A delivery robot's face needs a dark pane that hides the parts behind it and lets two lit eyes show. People touch it, and it is wiped daily. Positions are from the middle of the pane, where the head's outer radius is 252.3 mm. The head flares upward: its wall leans out by 3°.

- The head's opening is a slot 274 × 68 mm with round ends, measured straight across and not round the curve. A 33 mm round camera surround hangs into it, centred 34.5 mm above the middle.
- A carrier behind the pane has a radius of 249.3 mm at its middle and flares like the head; keep 0.3 mm between for fixing the pane.
- The pane must not stand proud of the head.
- Two light guides come through at ±24.5° round the head, 2.5 mm above the middle. Each is an open ring, 49 mm outside and 35 mm inside, with round ends. Its gap, 62° between the centres of those ends, points inward and 46° down.
- 150 a year.

I choose smoked polycarbonate: dark enough to hide the carrier, and tough enough for knocks. Tape fills the 0.3 mm behind it. The room from there to the head's surface is 252.3 − 249.3 − 0.3 = 2.7 mm. A 2 mm sheet fits and lies 0.7 mm below the surface, where passing objects don't catch its edge.

The pane curves one way only, as part of a cylinder of 251.6 mm outer radius that leans 3° with the head. It can therefore be cut flat and bent hot over a simple form, with no mould. A router cuts it, as a laser scorches polycarbonate. The flat blank is 288 mm long, which bends to 273.2 mm straight across. Near its ends the cylinder departs from the flaring carrier by up to 0.25 mm; the thin sheet gives that much when it is pressed onto the tape.

The outline is 0.4 mm smaller than the opening all round, including the bite for the camera surround. That bite's two corners are rounded so that they don't end in sharp points. The eye slots are open rings 7.6 mm wide for light guides 7 mm wide, so each has 0.3 mm of play on either side. I leave the gap in each ring solid, which keeps the eye's centre joined to the pane.

The part in CadQuery (millimetres):

```python
"""Visor. The origin is the middle of its outer face; z points out of it, and y up along it, leaning 3 degrees forward with the head."""

import math
import cadquery as cq

R, NOSE_Y = 250, -140  # the nose is a half cylinder about this upright axis
WALL = 3
HEAD_Z = 891
RIM_Z = 996
RIM_R = (255.5, 245)
VISOR_Z, VISOR_SIZE, VISOR_T, VISOR_TAPE = 934.5, (274, 68), 2, 0.3
CAMERA_Z = 969
CAMERA_RING = 33
EYE_ANGLE, EYE_Z, EYE_D, EYE_GAP, EYE_TURN = 24.5, 937, (49, 35), 62, 46
SIDES = (1, -1)  # the robot's left, then its right


def polar(r, angle):
    return r * math.cos(math.radians(angle)), r * math.sin(math.radians(angle))


def on_nose(angle, z, r=R):
    """A place on the nose, so many degrees from the middle: z points outward, y up."""
    c, s = polar(1, angle)
    return cq.Location(cq.Plane(origin=(r * s, NOSE_Y - r * c, z), xDir=(c, s, 0), normal=(s, -c, 0)))


def head_r(z):
    """The head band's radius, which flares upward."""
    return R - (R - RIM_R[0]) * (z - HEAD_Z) / (RIM_Z - HEAD_Z)


HEAD_DRAFT = math.degrees(math.atan((R - RIM_R[0]) / (RIM_Z - HEAD_Z)))
EYES = [
    on_nose(s * EYE_ANGLE, EYE_Z, head_r(EYE_Z)) * cq.Location((0, 0, 0), (0, 0, 1), s * (EYE_TURN - 90) + 90)
    for s in SIDES
]  # each ring is open toward its -x
VISOR = on_nose(0, VISOR_Z, head_r(VISOR_Z) - WALL + VISOR_T + VISOR_TAPE) * cq.Location(
    (0, 0, 0), (1, 0, 0), -HEAD_DRAFT
)


def wrap(outline, r, t):
    """An outline laid along z on a cylinder that touches the XY plane from below, with a wall of t square to it."""
    drum = cq.Workplane("XZ", origin=(0, 1000, -r)).circle(r).extrude(2000).faces("%CYLINDER").val()
    prism = cq.Workplane(origin=(0, 0, 1)).placeSketch(outline).extrude(-r).val()
    patch = drum.intersect(prism).Faces()[0]
    return cq.Workplane(obj=patch.thicken(-t if patch.normalAt().z > 0 else t))


def visor_outline(play=0):
    """About the visor's middle; the camera's ring hangs into it from above."""
    return (
        cq.Sketch()
        .slot(VISOR_SIZE[0] - VISOR_SIZE[1], VISOR_SIZE[1] - 2 * play)
        .push([(0, CAMERA_Z - VISOR_Z)])
        .circle(CAMERA_RING / 2 + play, mode="s")
        .reset()
        .vertices(cq.selectors.BoxSelector((-CAMERA_RING, 0, -1), (CAMERA_RING, VISOR_SIZE[1], 1)))
        .fillet(3 - play)
        .reset()
    )


def eye_ring(play=0):
    """The open ring of an eye, with round ends."""
    outer, inner = EYE_D[0] / 2 + play, EYE_D[1] / 2 - play
    end = 180 - EYE_GAP / 2
    x, y = polar((outer + inner) / 2, end)
    dx, dy = polar((outer - inner) / 2, end + 90)
    return (
        cq.Workplane()
        .moveTo(*polar(outer, -end))
        .threePointArc((outer, 0), polar(outer, end))
        .threePointArc((x + dx, y + dy), polar(inner, end))
        .threePointArc((inner, 0), polar(inner, -end))
        .threePointArc((x + dx, -y - dy), polar(outer, -end))
        .close()
    )


visor = wrap(visor_outline(0.4), head_r(VISOR_Z) - WALL + VISOR_T + VISOR_TAPE, VISOR_T)
for eye in EYES:
    ring = eye_ring(0.3).extrude(10, both=True).val()
    visor = visor.cut(cq.Workplane(obj=ring.moved(VISOR.inverse * eye)))

result = visor
```
